The wrist of a palletizing robot tilts on the forearm so that the gripper stays level. Origin on the level tilt axis; x runs away from the upright tool axis, which is at x = -300, y to the forearm's cheek, z up.

- Two reducers: body 225, 69 deep, flange 280, 16 M10 on 256. Seats at y = 100 (body toward -y) and z = -190 (body upward).
- Two motors, faces 140 behind those seats: pilot 130, four M10 on 165. Gears run in oil.
- Forearm buffers, 24 wide, 60 along y and 25 long, their feet at radius 184, y = 60, 56° and 127° from upright; met at -102° and +47° tilt (plus is tool side down), 29 kN.
- M12 gauge threads: radius 209 from the tilt axis, y = 160, 125° from upright on the tool side; radius 162 from the tool axis, z = -227, forearm side, running inward 10° below level.
- Conduit clamp: two M6, 53 apart, at (-182, 104, -58).
- Load: 470 kg at z = -250.
- Mass hangs 2.6 m out.
- 300 yearly.

Every kilogram here hangs at the end of the arm, so I choose A356, aged to T6. Two crossed gear rooms with a bridge between them can't be milled from solid sensibly. The frame is sand-cast round two cores, and the room of the tilt reducer runs on into the bridge to save weight.

Each housing is about 280 mm across, like the reducer's flange. The bored seat is 34 mm deep, and behind it the room widens, so only that length needs a fine fit. The case screws grip 23 mm, over 2.2 diameters, because the threads are in aluminium.

The wall under each motor is 29 mm thick. Its M10 holes end about 4 mm short of the oil room, so they can't leak. Lugs with draft meet the two buffers. The gauge threads sit on pads milled to size, as their distance to the next part must not depend on the raw casting.

The model, in FreeCAD:

```python
"""Swing frame."""

import math
import FreeCAD as App
import Part
from FreeCAD import Vector

ARM_L, WRIST_OUT, WRIST_DOWN = 1050, 300, 250
PITCH_LIMITS = (-100, 45)
OVERRUN = 2
STOCK = 3
DRAFT = 1.5
TIP_R = 156
ARM_MID = 60
WRIST_GAP = (56, 127)  # the two slanted faces that the wrist swings between, from upright
SWING_R, SWING_Y, HAND_R, HAND_TOP, SHELF_Z = 141, -85, 140, -100, -62


class SMALL:
    """Wrist reducer."""
    flange_d, case_pcd, case_n, case_m = 280, 256, 16, 10
    body_d, spigot, out, reach, wall = 225, 69, 35, 140, 29


class LIGHT:
    """Wrist motor."""
    pilot, pcd, corner, screw, sleeve, seal = 130, 165, 95, 10, 40, (62, 7)


PILOT_H = 4
TOOL_D = 230
TOOL_T = 25


class THIN:
    """Arm conduit clamp."""
    wide, gap, screw = 26, 53, 6


class BLOCK5:
    """Wrist buffer."""
    wide, thick, long = 24, 60, 25


STOP_R5 = 184
FEELER_REACH = 48
CARTRIDGE_M = 12
LAND_H = 5  # a land stands this far over the raw faces that its feeler passes
UP, DOWN, FAR, NEAR = Vector(0, 0, 1), Vector(0, 0, -1), Vector(0, 1, 0), Vector(0, -1, 0)
RIGHT = Vector(1, 0, 0)
SLOPE = math.tan(math.radians(DRAFT))


def pos(x, y, z=0):
    return App.Placement(Vector(x, y, z), App.Rotation())


def rot(axis, degrees):
    return App.Placement(Vector(0, 0, 0), App.Rotation(axis, degrees))


FLIP = rot(RIGHT, 180)


def frame(x, y, z, out=UP, along=RIGHT):
    """A place whose z points out of a face, and whose x points along it."""
    return App.Placement(Vector(x, y, z), App.Rotation(along, out.cross(along), out, "ZXY"))


def polar(r, degrees):
    return r * math.cos(math.radians(degrees)), r * math.sin(math.radians(degrees))


def ring_of(at, pcd, count, start=0):
    return [at * pos(*polar(pcd / 2, start + 360 * k / count)) for k in range(count)]


def lug_place(axis, r, degrees, way, back=0):
    """The face of a stop lug, set back from a radius at an angle from upright about an axis along y; it looks round the axis."""
    return pos(*axis) * rot(FAR, degrees) * frame(0, 0, r, Vector(way, 0, 0), UP) * pos(0, 0, -back)


ACROSS = frame(0, 0, 0, FAR)
HAND = pos(-WRIST_OUT, 0, 0)
SEAT_Y5 = 100
SEAT_Z6 = TOOL_T + SMALL.out - WRIST_DOWN
SEAT5 = frame(0, SEAT_Y5, 0, FAR, UP) * rot(UP, -15)
SEAT6 = HAND * frame(0, 0, SEAT_Z6, DOWN)
WRIST_CLAMP = frame(-182, 104, SHELF_Z + 4, UP, NEAR)
AXIS5 = (0, ARM_MID, 0)
SWING_STOPS = [(lug_place(AXIS5, STOP_R5, a + limit + OVERRUN * w, -w, BLOCK5.long),
                lug_place(AXIS5, SWING_R - 18, a + limit + 45 * w, w))
               for a, w, limit in zip(WRIST_GAP, (-1, 1), PITCH_LIMITS)]
MASTERING = {"A5": 0, "A6": 0}
NOTCH = {"A5": pos(-ARM_L, 0, 0) * rot(FAR, -125) * pos(0, 160, TIP_R + LAND_H),
         "A6": pos(TOOL_D / 2, 0, 15) * rot(FAR, 80)}
CARTRIDGE = {axis: link * NOTCH[axis] * pos(0, 0, FEELER_REACH) for axis, link in (
    ("A5", rot(FAR, MASTERING["A5"]) * pos(ARM_L, 0, 0)),
    ("A6", HAND * rot(UP, MASTERING["A6"]) * pos(0, 0, -WRIST_DOWN)))}
PITCH = {6: 1, 10: 1.5, 12: 1.75}
PLUG_M = 14
PLUG_PITCH = 1.5


def outline(points, plane=App.Placement()):
    """A wire through corners (u, v) and rounded or chamfered ones (u, v, radius or -chamfer); a list of points is a smooth curve on from the corner before."""
    ends = [plane.multVec(Vector(*(p[-1] if isinstance(p, list) else p)[:2], 0)) for p in points]
    stops = []
    for k, (p, here) in enumerate(zip(points, ends)):
        if isinstance(p, tuple) and len(p) == 3:
            a = (ends[k - 1] - here).normalize()
            b = (ends[(k + 1) % len(ends)] - here).normalize()
            half = math.acos(a.dot(b)) / 2
            if p[2] > 0:
                back = p[2] / math.tan(half)
                middle = here + (a + b).normalize() * (p[2] / math.sin(half) - p[2])
                stops.append([here + a * back, middle, here + b * back])
            else:
                stops.append([here - a * p[2], here - b * p[2]])
        else:
            stops.append([here])
    edges = []
    for k, p in enumerate(points):
        start = stops[k - 1][-1]
        if isinstance(p, list):
            curve = Part.BSplineCurve()
            curve.interpolate([start] + [plane.multVec(Vector(q[0], q[1], 0)) for q in p])
            edges.append(curve.toShape())
        else:
            edges.append(Part.LineSegment(start, stops[k][0]).toShape())
        if len(stops[k]) == 3:
            edges.append(Part.Arc(*stops[k]).toShape())
        elif len(stops[k]) == 2:
            edges.append(Part.LineSegment(*stops[k]).toShape())
    return Part.Wire(edges)


def turn(points, at=App.Placement(), degrees=360):
    """Revolves a profile (radius, height) about the z of a place."""
    face = Part.Face(outline(points, frame(0, 0, 0, NEAR)))
    return face.revolve(Vector(0, 0, 0), UP, degrees).transformed(at.toMatrix())


def band(r0, r1, z0, z1):
    return [(r0, z0), (r1, z0), (r1, z1), (r0, z1)]


def pad(at, long, wide, deep, radius=6, slope=2 * SLOPE):
    """A cast pad or lug with draft; its top is the place."""
    def top(grow, z):
        a, b, r = long / 2 + grow, wide / 2 + grow, radius + grow
        return outline([(-a, -b, r), (a, -b, r), (a, b, r), (-a, b, r)], pos(0, 0, z))
    return Part.makeLoft([top(0, 0), top(deep * slope, -deep)], True, True).transformed(at.toMatrix())


def boss(at, r, deep):
    return turn([(0, 0), (r, 0, 3), (r + 2 * SLOPE * deep, -deep), (0, -deep)], at)


def seat(at, r0, r1, high, lead=0):
    """The cutter of a machined seat, with a lead-in chamfer from the height lead - 1 on."""
    outer = [(r1, lead - 1), (r1 + 1 + high - lead, high)] if lead > 0 else [(r1, high)]
    return turn([(r0, 0), (r1, 0), *outer, (r0, high)], at)


def tapped(at, m, thread, pitch=0, depth=0):
    """The cutter of a tapped hole with its drill point."""
    pitch = pitch or PITCH[m]
    d = round(m - pitch + 0.01, 1)
    depth = depth or thread + 2 * pitch
    return turn([(0, 1), (m / 2, 1), (m / 2, -thread), (d / 2, -thread), (d / 2, -depth), (0, -depth - 0.3 * d)], at)


def lug(faces, toward, deep, inner, outer, half):
    """The cast lug between two faces, which are 2 x half wide along y; it is drawn from the mould that way."""
    def across(down):
        grow, y = (down - 2 * half) * SLOPE, faces[0].Base.y + toward.y * (half - down)
        points = [face.multVec(Vector(x, 0, grow)) for face, turned_round in zip(faces, (1, -1))
                  for x in (-inner - grow, outer + grow)[::turned_round]]
        return outline([(p.x, p.z, 3) for p in points], frame(0, y, 0, NEAR))
    return Part.makeLoft([across(0), across(deep)], True, True)


def motor_place(at):
    return at * pos(0, 0, -SMALL.reach)


def case_seats(at, lip):
    return [seat(at, SMALL.body_d / 2 - 6, SMALL.flange_d / 2 + 4.5, STOCK + 0.5),  # reducer face
            seat(at * pos(0, 0, -lip), SMALL.body_d / 2 - 20, SMALL.body_d / 2, lip, lip)]  # reducer bore


def motor_seats(at):
    back = motor_place(at) * FLIP
    seal_d, seal_h = LIGHT.seal
    return [seat(back, 0, LIGHT.corner + 1, STOCK + 0.5),  # motor face
            seat(back * pos(0, 0, -PILOT_H - 1), 0, LIGHT.pilot / 2, PILOT_H + 1, PILOT_H + 1),  # motor pilot
            seat(back * pos(0, 0, -PILOT_H - 3 - seal_h), 0, seal_d / 2, seal_h + 2, seal_h + 2),  # seal bore
            seat(back * pos(0, 0, -SMALL.wall - 1), 0, LIGHT.sleeve / 2 + 3, SMALL.wall - PILOT_H - 2 - seal_h)]  # pinion way


def case_screws(at):
    return ring_of(at, SMALL.case_pcd, SMALL.case_n, 180 / SMALL.case_n)


def motor_screws(at):
    return ring_of(motor_place(at) * FLIP, LIGHT.pcd, 4, 45)


def case_grip():
    """How far the case's screws go into the casting: 2.2 diameters in aluminium."""
    return 2.2 * SMALL.case_m


def case_bores(at):
    return [tapped(p, SMALL.case_m, round(case_grip()) + 5) for p in case_screws(at)]


def motor_grip():
    """How far the motor's screws go into the casting at least: 1.6 diameters in aluminium."""
    return 1.6 * LIGHT.screw


def motor_bores(at):
    thread = round(motor_grip()) + 4
    return [tapped(p, LIGHT.screw, thread, depth=thread + 1.5 * PITCH[LIGHT.screw] + 0.1) for p in motor_screws(at)]


def drive_seats(at, lip):
    return case_seats(at, lip) + motor_seats(at)


def drive_bores(at):
    return case_bores(at) + motor_bores(at)


def plug_seats(places):
    return [seat(p, 0, 12, STOCK + 0.5) for p in places]


def plug_bores(places, through):
    return [tapped(p, PLUG_M, 16, PLUG_PITCH, through) for p in places]


def clamp_screws(at, c):
    return [at * pos(0, side * c.gap / 2) for side in (-1, 1)]


def clamp_pad(at, c, deep):
    return pad(at, c.wide + 4, c.gap + 3 * c.screw, deep)


def clamp_bores(at, c):
    return [tapped(p, c.screw, 2 * c.screw + 2) for p in clamp_screws(at, c)]


def side_face(at, long, wide):
    """The stock on a pad that a cutter passes with its side."""
    return pad(at * pos(0, 0, STOCK + 1), long, wide, STOCK + 1, 1, 0)


def drafted(points, y0, y1, centre, size):
    """A side outline (x, z) drawn out along y; it shrinks toward its centre on both sides of the parting at y = 0."""
    def at(y):
        f = 1 - SLOPE * abs(y) / size
        moved = [(centre[0] + (p[0] - centre[0]) * f, centre[1] + (p[1] - centre[1]) * f, *p[2:]) for p in points]
        return outline(moved, frame(0, y, 0, NEAR))
    return Part.makeLoft([at(y) for y in (y0, 0, y1)], True, True)


WRIST_LIP = 34
HAND_PLUGS = [HAND * frame(0, HAND_R + 4, -135, FAR), frame(52, SWING_Y, -106, NEAR)]
SWING_SEATS = [*drive_seats(SEAT5, WRIST_LIP + 2), *drive_seats(SEAT6, WRIST_LIP + 2), *plug_seats(HAND_PLUGS)]
SWING_GAUGES, GAUGE_PAD = [CARTRIDGE["A5"], CARTRIDGE["A6"]], 38
SWING_BORES = [*drive_bores(SEAT5), *drive_bores(SEAT6),
               *plug_bores(HAND_PLUGS[:1], 34), *plug_bores(HAND_PLUGS[1:], 92),
               *clamp_bores(WRIST_CLAMP, THIN),
               tapped(CARTRIDGE["A5"], CARTRIDGE_M, 14, depth=FEELER_REACH - 4),
               tapped(CARTRIDGE["A6"], CARTRIDGE_M, 14, depth=20)]


def gear_room(at, out=10):
    """The cored room of a wrist reducer; that of A5 runs on into the bridge between the two."""
    bore, roof = SMALL.body_d / 2, SMALL.wall - SMALL.reach
    if at is SEAT6:
        neck = [(bore + 5, -SMALL.spigot - 4, 5), (76, -SMALL.spigot - 6, 10), (72, roof, 10)]
    else:
        neck = [(bore + 4, roof, -6)]
    room = turn([(0, out), (bore - STOCK, out), (bore - STOCK, -WRIST_LIP), (bore + 5, -WRIST_LIP), *neck, (0, roof)], at)
    if at is SEAT5:
        side = frame(0, -64, 0, NEAR)
        bridge = Part.Face(outline([(-260, -167), (-55, -167, 70), (0, -112), (0, -80), (-260, -80)], side)).extrude(FAR * 122)
        bridge = bridge.fuse(Part.Face(outline([(-198, -84), (-100, -84), (-100, 30), (-118, 30)], side)).extrude(FAR * 56))
        bridge = bridge.cut(turn([(0, -200), (HAND_R + 5, -200), (HAND_R + 5, -148), (HAND_R - 6, -137), (HAND_R - 6, -60), (0, -60)], HAND))  # a full wall round the threads of A6's case
        bridge = bridge.cut(turn(band(0, SWING_R - 14, SWING_Y, SEAT_Y5 + roof - 4), ACROSS))
        room = bridge.fuse(room)
    return room


def swing_skin():
    motor_y, motor_z, under = SEAT_Y5 - SMALL.reach - STOCK, SEAT_Z6 + SMALL.reach + STOCK, SEAT_Z6 + 5
    swing = drafted([(-WRIST_OUT, under), (-45, under, 90), (66, -118), (0, SHELF_Z), (-WRIST_OUT, SHELF_Z)], SWING_Y + 3, 88, (-150, -120), 60)
    swing = swing.fuse(drafted([(-225, -80), (-60, -80), (-60, 122), (-105, 88)], SWING_Y + 3, 10, (-90, -70), 90))
    swing = swing.fuse(turn([(0, SWING_Y), (SWING_R - 3, SWING_Y, 18), (SWING_R, 0), (SWING_R - 2, SEAT_Y5 + STOCK), (0, SEAT_Y5 + STOCK)], ACROSS))
    swing = swing.fuse(turn([(0, SEAT_Z6 - STOCK), (HAND_R, SEAT_Z6 - STOCK), (HAND_R, HAND_TOP, 14), (LIGHT.corner + 10, HAND_TOP + 5, 12), (LIGHT.corner, motor_z), (0, motor_z)], HAND))
    # A fairing runs from the motor's pad down into a shallow scallop in the housing's near side
    swing = swing.fuse(turn([(80, HAND_TOP - 10), (HAND_R - 3, HAND_TOP - 10), [(112, HAND_TOP + 16), (LIGHT.corner, motor_z - 6)], (80, motor_z - 6)], HAND * rot(UP, 225), 90))
    swing = swing.cut(turn(band(0, 400, -50, 50), HAND * pos(0, -HAND_R, -150) * rot(RIGHT, -7) * pos(0, -400)))
    swing = swing.fuse(clamp_pad(WRIST_CLAMP * pos(2, 0), THIN, 24))
    for faces in SWING_STOPS:
        swing = swing.fuse(lug(faces, FAR, ARM_MID + BLOCK5.thick / 2, 40, BLOCK5.wide / 2 - 1, BLOCK5.thick / 2))
    swing = swing.fuse(pad(CARTRIDGE["A5"] * frame(0, 18, STOCK - 19, FAR), 34, 38, 100, slope=SLOPE))
    holder = outline([(17, STOCK, 2), (-16, STOCK), (-18, -2), (-28, -2), (-44, 22), (-44, -8), (17, -18, 4)], frame(0, -18, 0, NEAR))
    swing = swing.fuse(Part.Face(holder).extrude(FAR * 36).transformed(CARTRIDGE["A6"].toMatrix()))
    swing = swing.fuse(boss(HAND_PLUGS[0] * pos(0, 0, STOCK), 17, 20))
    swing = swing.cut(turn([(0, motor_y), (LIGHT.corner + 8, motor_y, 5), (LIGHT.corner + 16, SWING_Y - 5), (0, SWING_Y - 5)], ACROSS))
    return swing.fuse(boss(HAND_PLUGS[1] * pos(0, 0, STOCK), 17, 50))


swing = swing_skin()
for place in (SEAT5, SEAT6):
    swing = swing.cut(gear_room(place))
for place in SWING_GAUGES:
    swing = swing.cut(side_face(place, GAUGE_PAD + 4, GAUGE_PAD))
for cutter in SWING_SEATS:
    swing = swing.cut(cutter)
swing = swing.cut(SWING_BORES)

result = swing.removeSplitter()
Part.show(result)
```
